A single M8 × 25 cap screw, with a plain head 13 mm across and 8 mm high, holds the rotor of a spin rinse dryer on its shaft by way of this part, which also has to keep water out of the hub. The datum is the front face of the rotor's rear plate, in which a 40 mm hub lies flush; the shaft's end, tapped 20 mm deep, lies 2 mm behind it in the hub's 22 mm bore, and a keyway opens in the face out to 14.1 mm from the axis. In front, the cassette can come to within 18 mm of the datum, and fixed stops on the plate leave a radius of 32 mm; the rotor turns at up to 2,800 rpm in deionised water and 80 °C nitrogen, and the volume is 300 a year.

Water could pass this part by two ways, under the clamped face and past the screw, so each gets an O-ring of 2 mm cord. The face groove is 1.5 mm deep and centres its ring at a radius of 15 mm, outside the keyway and well inside the hub's edge. The second groove, 16.1 mm across, lies round the screw's plain head and leaves the cord 1.55 mm.

I turn the part from 316L, since it is wetted in the chamber. Its 60 mm diameter covers the seam between hub and plate, and leaves 2 mm to the stops. The middle is 12 mm high to house the head and its ring; from there a cone falls to a 4 mm rim.

With 6 mm of metal under the head, the screw reaches 25 − 6 − 2 = 17 mm into the shaft. The head stands 2 mm proud, which still leaves 4 mm to the cassette. Because the shaft ends short of the face, the screw clamps the hub and not the shaft's end.

The model, in CadQuery:

```python
"""Rotor retainer. A cone that clamps the rotor on the shaft with one bolt. O-rings in its face and round the bolt's plain head keep the shaft dry"""

import cadquery as cq

RETAINER_H, RETAINER_SEAT, RETAINER_BORE, RETAINER_RIM = 12, 6, 8.5, 4
HEAD_BORE, HEAD_GROOVE = 13.4, (16.1, 7.6, 10.2)  # round the rotor bolt's head; the groove's diameter, from, to
RETAINER_GROOVE, O_RING_SEAT = (13.7, 16.4), 1.5  # radii; depth for a 2 mm cord

(inner, outer), bore, head, (groove, near, far) = RETAINER_GROOVE, RETAINER_BORE / 2, HEAD_BORE / 2, HEAD_GROOVE
retainer = (
    cq.Workplane("XZ")
    .polyline([(bore, 0), (bore, -RETAINER_SEAT), (head, -RETAINER_SEAT), (head, -RETAINER_H), (11, -RETAINER_H),
               (30, -RETAINER_RIM), (30, 0), (outer, 0), (outer, -O_RING_SEAT), (inner, -O_RING_SEAT), (inner, 0)])
    .close()
    .revolve(360, (0, 0, 0), (0, 1, 0))
)
retainer = retainer.cut(cq.Workplane("XY", origin=(0, 0, -far)).circle(groove / 2).extrude(far - near))

result = retainer
```
